A robotic mower carries its docking nose in front of a thin sheet panel. This part stands on the floor behind the panel and takes the nose's load, which the panel can't.

Datum: centre line, floor's top face, at the panel's foot.

- The panel is 1.5 mm thick and leans 7.65° forward.
- Nose screws: two M6, 36 mm to each side, 116 mm up. Leads pass midway between them in a Ø14 grommet.
- The nose bears on the panel from 93 to 135 mm up.
- The panel's foot flange reaches 28 mm back; its screws stand 9 mm above the floor.
- A lift actuator lies above: from 73 to 115 mm back, keep below 40 mm.
- Load: someone leans on the nose's tip with 200 N, 256 mm ahead of the datum.
- Indoors behind the panel, but damp. 300 a year.

Leaning on the nose tries to tip this post forward, so it needs a long foot and a stiff back. A U folded from 3 mm S235 gives both with two bends.

The web is 104 mm wide and leans with the panel, lying flat on its rear face up to 135 mm. It has two 6.6 mm holes for the nose screws and a 14 mm hole for the lead. The panel is clamped between nose and web and carries no bending.

The legs run back along the floor and are welded there from 31 to 110 mm behind the panel's foot. Ahead of that they are notched 10 mm high, which clears the flange and its screws. Their tops slope down under the actuator. The narrowest section is above the notch, 26 mm deep in each leg: 200 × 290 / (2 × 3 × 26² / 6) = 86 MPa, well under half of yield. The post is powder coated with the frame.

CAD program (OpenSCAD, mm):

```openscad
// Nose post. Stands on the floor behind the front panel, over its foot flange, and carries the nose.
//
// Drawn in the machine's coordinates, y to the rear and z up: the brief's datum is at (0, -770, 368).

$fn = 96;
eps = 0.01;

SKIN = 1.5;
PLATE = 3;
CLEAR_M6 = 6.6;  // clearance hole
FLOOR_Z = 368;
HOOD_NOSE = [225, -764, 520];
HOOD_PEAK = [250, -212, 585];
PANEL_FOOT = [153, -770];
PANEL_TOP_Y = -790;
TRAY_Z = 461;
TRAY_H = 42;
SIDES = [1, -1];

// Height of the hood's front top, or of the panel's lip that continues it.
function hood_top(y) =
    HOOD_NOSE.z + (y - HOOD_NOSE.y) * (HOOD_PEAK.z - HOOD_NOSE.z) / (HOOD_PEAK.y - HOOD_NOSE.y);

PANEL_LEAN = atan2(PANEL_FOOT.y - PANEL_TOP_Y, hood_top(PANEL_TOP_Y) - FLOOR_Z);

function panel_y(z) = PANEL_FOOT.y - (z - FLOOR_Z) * tan(PANEL_LEAN);

// [y, z] on the back of the front panel's skin.
function behind_panel(z) =
    [panel_y(z) + SKIN * cos(PANEL_LEAN), z + SKIN * sin(PANEL_LEAN)];

// A place on the front panel's face, z outward.
module on_panel(x, z) {
    translate([x, panel_y(z), z]) rotate([90 + PANEL_LEAN, 0, 0]) children();
}

// A hole through a sheet that lies on either side of the place.
module pierce(d, reach = 6) {
    cylinder(d = d, h = 2 * reach, center = true);
}

NOSE_SEAT_X = 36;
NOSE_Z = TRAY_Z + 23;
NOSE_WAY_D = 14;

x = 52;
notch_y = PANEL_FOOT.y + 31;
notch_z = FLOOR_Z + 10;
tail = PANEL_FOOT.y + 110;
top = behind_panel(TRAY_Z + TRAY_H);
low = behind_panel(notch_z);

bend_r = PLATE;              // inner radius of the folds
setback = bend_r + PLATE;    // from the sharp corner to the start of a fold
front_h = norm(top - low);
bend_h = front_h - setback * tan(PANEL_LEAN);  // the folds end at the legs' level top edge
leg_start = [setback / cos(PANEL_LEAN), 0];

leg = [
    top + leg_start,
    low + leg_start,
    [notch_y, low[1]],
    [notch_y, FLOOR_Z],
    [tail, FLOOR_Z],
    [tail, FLOOR_Z + 12],
    [notch_y - 3, FLOOR_Z + 38],
    [top[0] + 22, top[1]]
];

module fold_core() {
    translate([-(x - setback), setback]) square([2 * (x - setback), 4 * setback]);
}

// Section of the front with both folds, outer skin on y = 0.
module fold_section() {
    intersection() {
        difference() {
            offset(r = setback) fold_core();
            offset(r = bend_r) fold_core();
        }
        translate([-x - 1, -1]) square([2 * x + 2, setback + 1 + eps]);
    }
}

module front() {
    translate([0, low[0], low[1]]) rotate([PANEL_LEAN, 0, 0]) {
        translate([-(x - setback), 0, 0]) cube([2 * (x - setback), PLATE, front_h]);
        linear_extrude(bend_h) fold_section();
    }
}

module side_leg() {
    translate([x - PLATE, 0, 0]) rotate([90, 0, 90]) linear_extrude(PLATE) polygon(leg);
}

module post() {
    difference() {
        union() {
            front();
            side_leg();
            mirror([1, 0, 0]) side_leg();
        }
        for (side = SIDES) on_panel(NOSE_SEAT_X * side, NOSE_Z) pierce(CLEAR_M6);
        on_panel(0, NOSE_Z) pierce(NOSE_WAY_D);
    }
}

post();
```
